Two coils of different phases share each slot of a 230 V motor. This piece closes the slot after winding and keeps the coils apart, in the slot and beyond it.

Distances are from the motor's axis:
- The lined slot is free from 29.3 to 41.5 mm, and is 6.9 mm wide at its narrow inner end.
- There the 0.5 mm liner has two lips with a 2.6 mm gap between them.
- The coils fill 29.8 to 40.9 mm and leave 0.7 mm between them.
- The core is 100 mm long. The end turns are half-round, centred 2.9 mm beyond it, with an outside radius of 7.6 to 10.2 mm.

Surface paths from copper to iron and from phase to phase: over 2.5 mm. Class H. It goes in endwise; 18,000 a year.

Closing the mouth and parting the phases can be one profile, so there is one piece to slide in. It is unfilled PEEK, extruded to this profile and cut from a long length. Class H asks for 180 °C, and PEEK is good for over 200 °C. PPSU would extrude as well, but its long-term thermal index is about 160 °C, 20 °C short. PEEK costs several times as much by weight, but a piece weighs only 1.8 g.

The head is 6.8 mm wide, an easy fit in 6.9. It laps each lip by 2.1 mm, and the lip's edge adds 0.5, so copper to iron is 2.6 mm. The web is 0.5 mm thick, with 0.1 mm free on each side. A 5 mm foot lies on the slot floor, so a path from coil to coil under the web is at least 5 mm long.

The piece is 118 mm long and stands 9 mm out at each end. By there the round end turns have curved more than 4 mm apart, and air alone is enough.

The part in OpenSCAD (millimetres):

```openscad
// Slot wedge, in unfilled PEEK for class H. Wedge and phase separator in one: its head laps the liner's lips, its web parts the two coils and their end turns, and its foot laps the liner's floor.

$fn = 96;

SHEETS = 200;
SHEET_T = 0.5;
STACK_L = SHEETS * SHEET_T;
SLOT_TOP = 28.8;
SLOT_FLOOR = 42;
LINER_T = 0.5;
WEDGE_T = 0.5;
WEDGE_W = 6.8;
WEDGE_FOOT = 5;
WEDGE_OVER = 9;
WEDGE_L = STACK_L + 2 * WEDGE_OVER;

module wedge_outline() {
    top = SLOT_TOP + LINER_T;
    floor_x = SLOT_FLOOR - LINER_T;
    head = WEDGE_W / 2;
    web = WEDGE_T / 2;
    foot = WEDGE_FOOT / 2;
    side = [
        [top, head],
        [top + WEDGE_T, head],
        [top + WEDGE_T, web],
        [floor_x - WEDGE_T, web],
        [floor_x - WEDGE_T, foot],
        [floor_x, foot]
    ];
    polygon(concat(
        [for (p = side) [p[0], -p[1]]],
        [for (i = [len(side) - 1 : -1 : 0]) side[i]]
    ));
}

module wedge() {
    linear_extrude(height = WEDGE_L)
        wedge_outline();
}

wedge();
```
